Up to six loose wires, a bundle of at most 3.8 mm, come up through the middle of a round circuit board in a robot joint. Below the board they twist by a full turn each way. The guide must shield them from the board's edge and hold them, so that no twist reaches their plug on the board.

Take the board's upper face as zero. The board is 1.6 mm thick. Its hole is 16.4 mm across, with a round notch of 2.6 mm centred 8.2 mm from the middle. The wires arrive through a sleeve with a 14 mm bore, and their plug must pass too, so keep at least 13.5 mm open. Code rings spin 1.5 mm below the board: nothing may stand out underneath. A cable tie should sit about 13 mm above the board.

It is dry inside, and warm from the electronics. 12,000 are needed a year.

Bush, flange and tie post are one polycarbonate moulding, which insulates the wires and needs no screws. It is bonded into the board.

The sleeve is 16.2 mm across, with 0.1 mm of room all round, and ends flush with the board's underside, clear of the code rings. A small round key fills the notch and stops the guide from turning when the wires pull. The flange, 19.8 mm across and 1.3 thick, rests on the board and gives the glue its area.

The bore is 13.9 mm at its narrowest and opens to 15 mm at the bottom, so plug and wires meet no edge on their way up. The post stands beside the bore, directly above the key, and rises 16 mm above the board, leaving 3 mm above the tie. It tapers from 2.6 × 4.4 to 2.0 × 3.8 mm so that it leaves the mould.

The part in FreeCAD (millimetres):

```python
"""Large wire guide."""

import FreeCAD as App
import Part
from FreeCAD import Vector

tube_r, liner = 8.5, 0.5  # hollow shaft
CABLE_TUBE_WALL = 1
BOARD_T = 1.6
GUIDE_WALL = 1.1
GUIDE_FLANGE = 1.3
GUIDE_POST = (2.6, 4.4, 16)
tube_bore = tube_r - CABLE_TUBE_WALL
wire_r = tube_bore - liner
guide_r = wire_r + GUIDE_POST[0] + 0.3


def half_section(points):
    """The face of an outline (r, z), to be revolved about Z."""
    corners = [Vector(r, 0, z) for r, z in points]
    return Part.Face(Part.makePolygon(corners + corners[:1]))


def guide_seat(height):
    """The wire guide's sleeve, with the key under its post."""
    base = Vector(0, 0, -height)
    sleeve = Part.makeCylinder(wire_r + GUIDE_WALL, height, base)
    key = Part.makeCylinder(1.2, height, base + Vector(wire_r + 1.2, 0, 0))
    return sleeve.fuse(key)


def rounded_rectangle(center, length, width, radius):
    """The wire of a level rectangle with rounded corners."""
    x, y = length / 2 - radius, width / 2 - radius
    arcs = [
        Part.makeCircle(radius, center + Vector(dx, dy, 0), Vector(0, 0, 1), start, start + 90)
        for dx, dy, start in ((x, y, 0), (-x, y, 90), (-x, -y, 180), (x, -y, 270))
    ]
    edges = []
    for arc, following in zip(arcs, arcs[1:] + arcs[:1]):
        edges += [arc, Part.makeLine(arc.Vertexes[-1].Point, following.Vertexes[0].Point)]
    return Part.Wire(edges)


thick, wide, high = GUIDE_POST
flange = Part.makeCylinder(guide_r, GUIDE_FLANGE)
post = Part.makeLoft([
    rounded_rectangle(Vector(wire_r + thick / 2, 0, z), thick - draft, wide - draft, 0.8)
    for z, draft in ((GUIDE_FLANGE, 0), (high, 0.6))
], True)
bore = half_section([
    (0, -BOARD_T),
    (wire_r + 0.5, -BOARD_T),
    (wire_r + 0.1, 0.4 - BOARD_T),
    (wire_r - 0.05, GUIDE_FLANGE),
    (0, GUIDE_FLANGE),
]).revolve(Vector(0, 0, 0), Vector(0, 0, 1), 360)

piece = guide_seat(BOARD_T).multiFuse([flange, post]).removeSplitter()
result = piece.cut(bore).removeSplitter()
Part.show(result)
```
